The hub is the vertical shaft of a turning stage in vacuum. Zero height is the underside of the lower bearing.

- Two angular contact bearings, 50 mm bore and 16 mm wide, at 0 and 50 mm, with a sleeve between their inner rings. An M50 × 1 ring nut, 5 mm thick, clamps them from below.
- A fixed ring of 73 mm bore surrounds the shaft from 66 to 78 mm.
- Worm wheel, 70 mm bore, from 93 to 103 mm, with six M5 screws from below on an 86 mm circle.
- Carrying plate at 130.3 mm, with a 72 mm socket 3.5 mm deep and six M5 screws from above on the same circle.
- Cable trunks, 21.2 mm across together, rise on the axis and leave sideways under that plate, midway between two screws, at a 25 mm bend radius.
- Load: 330 N down, 80 N m overturning, 120 N m torque at stall.

Build one.

Everything here must share one axis, so the hub is turned from bar, with both bearing seats, the wheel's seat and the thread cut in one chucking. 7075-T6 gives the fine clamping thread more strength than softer aluminium.

A 38 mm bore passes the cables and leaves a 6 mm wall at the bearings. Overturning stresses that section to 80 000 / 8 180 = 10 MPa.

Above the bearings a 59 mm shoulder meets the upper inner ring only, and clears the fixed ring. The wheel slips over a 69.96 mm seat against a 100 mm head. A 71.96 mm spigot, 3 mm high, centres the plate.

Six M5 threads run right through the 27.3 mm head, so the same holes take the wheel's screws from below and the plate's from above. Inside the head the bore widens to 62 mm, where the cables bend. They leave through a 24 mm slot that is open at the top.

CAD program (build123d, mm):

```python
"""Swing hub. Zero height, the underside of the lower bearing, lies at z = 85 here."""

import math
from build123d import *

def polar(r, angle, centre=(0, 0)):
    return centre[0] + r * math.cos(math.radians(angle)), centre[1] + r * math.sin(math.radians(angle))


def ring(r, count, start=0, centre=(0, 0)):
    return [polar(r, start + 360 * k / count, centre) for k in range(count)]


LEAD_IN = 0.5
PLAY = 0.04
B7010 = (50, 80, 16)
WHEEL_FACE = 10
CARRIER_SEAT = 24
HUB_BORE, HUB_THREAD = 38, 5.5
PEDESTAL_TOP = 149
SWING_SPACER_L = 34
DECK_T = 10
DECK_PILOT = 2
DECK_TOP = PEDESTAL_TOP + DECK_T
SWING_UPPER = PEDESTAL_TOP + DECK_PILOT - B7010[2]  # undersides of the two bearings
SWING_LOWER = SWING_UPPER - SWING_SPACER_L - B7010[2]
SWING_WORM_Z = DECK_TOP + CARRIER_SEAT
SWING_SHOULDER_D, SWING_WHEEL_BORE, SWING_HUB_D, SWING_PILOT_D, SWING_PILOT_H, SWING_HUB_ROOM = 59, 70, 100, 72, 3, 62
SWING_HUB_SCREWS = ring(43, 6)
OUTLET_ANGLE = 30
OUTLET_W = 24
OUTLET_Z = 190
PLATE_TOP = 240
PLATE_T = 12.7
SPIDER_T = 12
SPIDER_Z = PLATE_TOP - PLATE_T - SPIDER_T
UP, DOWN = (Align.CENTER, Align.CENTER, Align.MIN), (Align.CENTER, Align.CENTER, Align.MAX)


def level(z):
    return Plane.XY.offset(z)


def holes(plane, spots, d, depth):
    """Holes into the plane, or out of it if the depth is negative. Threads are plain, at their major diameter."""
    with Locations(plane), Locations(*spots):
        Cylinder(d / 2, abs(depth), align=DOWN if depth > 0 else UP, mode=Mode.SUBTRACT)


def chamfered(corners):
    """A turned profile of (radius, z); a third value is a chamfer on that corner."""
    points = []
    for before, (r, z, *size), after in zip(corners[-1:] + corners, corners, corners[1:] + corners[:1]):
        for other in (before, after) if size else ():
            part = size[0] / math.dist(other[:2], (r, z))
            points.append((r + (other[0] - r) * part, z + (other[1] - z) * part))
        if not size:
            points.append((r, z))
    return points


def section(corners):
    with BuildSketch(Plane.XZ) as sketch:
        Polygon(*chamfered(corners), align=None)
    return sketch.sketch


SWING_HUB_END = SWING_LOWER - HUB_THREAD
SWING_WHEEL_TOP = SWING_WORM_Z + WHEEL_FACE / 2
SWING_HUB = [(HUB_BORE / 2, SWING_HUB_END, 2), (B7010[0] / 2, SWING_HUB_END, LEAD_IN), (B7010[0] / 2, SWING_UPPER + B7010[2]),
             (SWING_SHOULDER_D / 2, SWING_UPPER + B7010[2], 0.3), (SWING_SHOULDER_D / 2, SWING_WHEEL_TOP - WHEEL_FACE),
             ((SWING_WHEEL_BORE - PLAY) / 2, SWING_WHEEL_TOP - WHEEL_FACE, LEAD_IN), ((SWING_WHEEL_BORE - PLAY) / 2, SWING_WHEEL_TOP),
             (SWING_HUB_D / 2, SWING_WHEEL_TOP, LEAD_IN), (SWING_HUB_D / 2, SPIDER_Z, LEAD_IN), ((SWING_PILOT_D - PLAY) / 2, SPIDER_Z),
             ((SWING_PILOT_D - PLAY) / 2, SPIDER_Z + SWING_PILOT_H, LEAD_IN), (SWING_HUB_ROOM / 2, SPIDER_Z + SWING_PILOT_H, LEAD_IN),
             (SWING_HUB_ROOM / 2, SWING_WHEEL_TOP), (HUB_BORE / 2, SWING_WHEEL_TOP, 2)]

with BuildPart() as hub:
    revolve(section(SWING_HUB), Axis.Z)
    holes(level(SPIDER_Z), SWING_HUB_SCREWS, 5, SPIDER_Z - SWING_WHEEL_TOP)
    with Locations(Location((0, 0, OUTLET_Z), (0, 0, OUTLET_ANGLE))):
        Box(SWING_HUB_D, OUTLET_W, SWING_HUB_D, align=(Align.MIN, Align.CENTER, Align.MIN), mode=Mode.SUBTRACT)

result = hub.part
```
